On a ring bender's slide, felt wipers sweep scale and grinding dust off the ways ahead of the bronze pads. Something has to hold each felt flat against the end of its shoe.

The shoe's end is 48 mm deep and at most 46 mm wide. Two M5 threads lie on its centreline, 9 mm to each side of the middle, along the 48 mm direction. The felt is 48 x 57 mm and 5 mm thick. Its long direction spans the hardened ways, 56 mm apart, so it is squeezed by 0.5 mm at each. This part must not touch the ways.

The shoe travels 105 mm up and down at 9 to 14 mm/s, and the only load is the felt's drag. At the bottom of the stroke 11 mm is left between the felt and the deck, screw heads included. Each machine has four, so 600 a year.

A flat plate does this job: 48 x 53 mm, laser cut from 2 mm galvanised sheet. The zinc is already on the sheet, so the blank needs no finishing step.

The width decides whether it works. At 53 mm the plate stays 1.5 mm clear of each way, while the felt bridges that gap on both sides and does the wiping. A plate as wide as the felt would scrape the hardened faces. Backing the felt this close to its edge also keeps it from folding over when the slide reverses.

Two 5.5 mm holes, 18 mm apart, match the shoe's threads with play for M5 screws. With 2 mm of plate, 9 mm of the 11 mm under the felt remains for the screw heads and clearance. The corners have a 1 mm radius. The plate is symmetrical, so it fits any of the four ends either way round.

CAD program (build123d, mm):

```python
"""Wiper keeper. Holds the felt on the shoe"""

from build123d import *

CUT = Mode.SUBTRACT
CLEAR = {4: 4.5, 5: 5.5, 6: 6.6, 8: 9, 10: 11, 12: 13.5}
SHEET = 2
COVER_Y = 16
PLATE_T = 25
FRONT_Y = COVER_Y + SHEET
REAR_Y = 106
ROOM_Y = FRONT_Y + PLATE_T
BAR_SEAT = 4
LINER_T = 6
GIB_T = 8
GIB_GAP = 1
LINER_Y, GIB_Y = ROOM_Y - BAR_SEAT + LINER_T, REAR_Y + BAR_SEAT - GIB_GAP - GIB_T  # their running faces
WAY_GAP = GIB_Y - LINER_Y
SHOE_T = 48
SHOE_WEB = WAY_GAP - 3
WIPER_SCREWS = (-9, 9)
width = SHOE_WEB
t = SHEET

with BuildPart() as part:
    with BuildSketch():
        RectangleRounded(SHOE_T, width, 1)
        with Locations(*[(x, 0) for x in WIPER_SCREWS]):
            Circle(CLEAR[5] / 2, mode=CUT)
    extrude(amount=t)

result = part.part
```
